- Backs the blind rivets at each end of a robot's carbon arm tube, so that they don't set against the laminate.
- Tube: 45 mm outside, 40 mm bore. Its end is the datum.
- A metal socket of 55 mm outside diameter surrounds the tube there.
- Rivets: 3.2 mm stainless, four round the tube at 20 mm and four at 40 mm from the end. Their grip range is 8.5 to 10.5 mm, measured from the socket's outside.
- The arm's mass counts, because it swings fast.
- Dry hall. 480 a year.

The rivets settle the wall. From the socket's outside, at a radius of 27.5 mm, to a 36 mm bore is 9.5 mm, the middle of the 8.5 to 10.5 mm grip range. That makes the plug a light ring with a 1.9 mm wall.

Its outside is 39.8 mm, so 0.1 mm of glue fits all round in the 40 mm tube. It is 48 mm long, which leaves 8 mm of metal beyond the centres of the second row of rivets.

I turn it from 6061-T6 tube and part it off, so little metal is cut away. The eight 3.3 mm holes are drilled in a jig to match the tube. A small chamfer on the outer edge of the end that goes in first helps it enter. Bare aluminium corrodes against carbon, so the plug is anodised.

The part in CadQuery (millimetres):

```python
"""Tube plug."""

import cadquery as cq

LEAD = 0.5  # lead-in chamfer
BOND = 0.2  # glue gap, on the diameter
RIVET_HOLE = 3.3
TUBE_BORE = 40
TUBE_RIVETS = (20, 40)  # from each end of the tube
RIVET_ANGLES = (0, 90, 180, 270)
PLUG_L, PLUG_BORE = 48, 36


def rivet_holes(diameter, stations, angles):
    # Drilled in each piece here; the maker lines them up for bonding, and runs the drill through all layers again once the glue has cured
    row = (
        cq.Workplane("YZ")
        .pushPoints([(0, s) for s in stations])
        .circle(RIVET_HOLE / 2)
        .extrude(diameter / 2)
    )
    return [row.rotate((0, 0, 0), (0, 0, 1), a) for a in angles]


plug = (
    cq.Workplane("XY")
    .circle((TUBE_BORE - BOND) / 2)
    .extrude(PLUG_L)
    .faces(">Z")
    .chamfer(LEAD)
    .faces(">Z")
    .workplane()
    .hole(PLUG_BORE)
)
for holes in rivet_holes(TUBE_BORE, TUBE_RIVETS, RIVET_ANGLES):
    plug = plug.cut(holes)

result = plug
```
